At the foot of each of a robot's two ball screws, a pair of thrust bearings sits in a cast housing. Your part holds the bearings down, carries a seal and takes the end of the dust boot.

Zero is the housing's top face, 84 mm across.
- Bearing bore 47 mm; the outer rings end at −3 mm.
- Four M5 threads in the face, on a 58 mm circle.
- Lip seal 28 x 40 x 7 mm, on the screw's 28 mm collar.
- That collar ends at +19 mm, where a turning washer of 44 mm begins.
- The boot's cuff is 70 mm inside and starts at +10 mm; a 7 mm band closes it.

The screw can push up with 3.7 kN. The rings must be clamped without play on every housing. Spatter and dust outside, grease inside. 600 a year.

Everything here is round and concentric, so it is a turned piece in 6061-T6, with only the bolt holes milled.

A spigot of 46.96 mm reaches down to the outer rings. It is 3.5 mm long for a gap of 3 mm, so the 84 mm flange stands 0.5 mm off the housing. The screws therefore always clamp the rings and never just the casting. At the peak each M5 carries 3.7 / 4 = 0.93 kN.

The seal sits in a 40 mm bore that is open below. Above it the bore narrows to 35 mm, a ledge against which the seal is pushed.

From 10 to 18 mm the outside is 70 mm, which gives the boot's cuff 8 mm for a 7 mm band. The top stays 1 mm under the turning washer. The screw heads are sunk 6 mm into this collar, so nothing stands up inside the boot.

The model, in FreeCAD:

```python
"""Retainer."""

import FreeCAD as App
import Part
from FreeCAD import Vector
from math import cos, radians, sin

EDGE = 0.5                  # lead-in on turned edges
SLIP = 0.04                 # play of a pilot, taken off the spigot
CLEARANCE = {3: 3.4, 4: 4.5, 5: 5.5, 6: 6.6, 8: 9, 10: 11, 12: 13.5}
COUNTERBORE = {3: 6.5, 4: 8, 5: 10, 6: 11, 8: 15, 10: 18}


def polar(radius, angle):
    return radius * cos(radians(angle)), radius * sin(radians(angle))


def circle_of(diameter, count, start=0):
    return [polar(diameter / 2, start + 360 * k / count) for k in range(count)]


def revolved(profile, angle=360):
    """Corners (radius, z) turned about Z."""
    points = [Vector(r, 0, z) for r, z in profile]
    face = Part.Face(Part.makePolygon(points + points[:1]))
    return face.revolve(Vector(0, 0, 0), Vector(0, 0, 1), angle)


def bolt_holes(z, points, size, depth, sunk):
    """Clearance holes, counterbored by `sunk`."""
    tools = []
    for x, y in points:
        tools.append(Part.makeCylinder(CLEARANCE[size] / 2, depth, Vector(x, y, z - depth)))
        tools.append(Part.makeCylinder(COUNTERBORE[size] / 2, sunk, Vector(x, y, z - sunk)))
    return tools


CUFF_D = 70
RETAINER_FLANGE = 10
RETAINER_H = 18
RETAINER_BOLTS = circle_of(58, 4, 45)
THRUST_SPIGOT = 3
NIP = 0.5
SCREW_SEAL_Z, SCREW_SEAL_W = 1, 7

spigot_r = (47 - SLIP) / 2
flange_r = 84 / 2
cuff_r = CUFF_D / 2
seal_r = 40 / 2
bore_r = 35 / 2
seal_top = SCREW_SEAL_Z + SCREW_SEAL_W

profile = [
    # spigot
    (seal_r + EDGE, -THRUST_SPIGOT),
    (spigot_r - EDGE, -THRUST_SPIGOT),
    (spigot_r, -THRUST_SPIGOT + EDGE),
    (spigot_r, NIP),
    # flange
    (flange_r - EDGE, NIP),
    (flange_r, NIP + EDGE),
    (flange_r, RETAINER_FLANGE - EDGE),
    (flange_r - EDGE, RETAINER_FLANGE),
    # cuff
    (cuff_r, RETAINER_FLANGE),
    (cuff_r, RETAINER_H - EDGE),
    (cuff_r - EDGE, RETAINER_H),
    # bore and seal seat
    (bore_r + EDGE, RETAINER_H),
    (bore_r, RETAINER_H - EDGE),
    (bore_r, seal_top + EDGE),
    (bore_r + EDGE, seal_top),
    (seal_r, seal_top),
    (seal_r, -THRUST_SPIGOT + EDGE),
]

piece = revolved(profile)
screws = bolt_holes(RETAINER_H, RETAINER_BOLTS, 5, RETAINER_H - NIP, 6)

result = piece.cut(screws).removeSplitter()
Part.show(result)
```
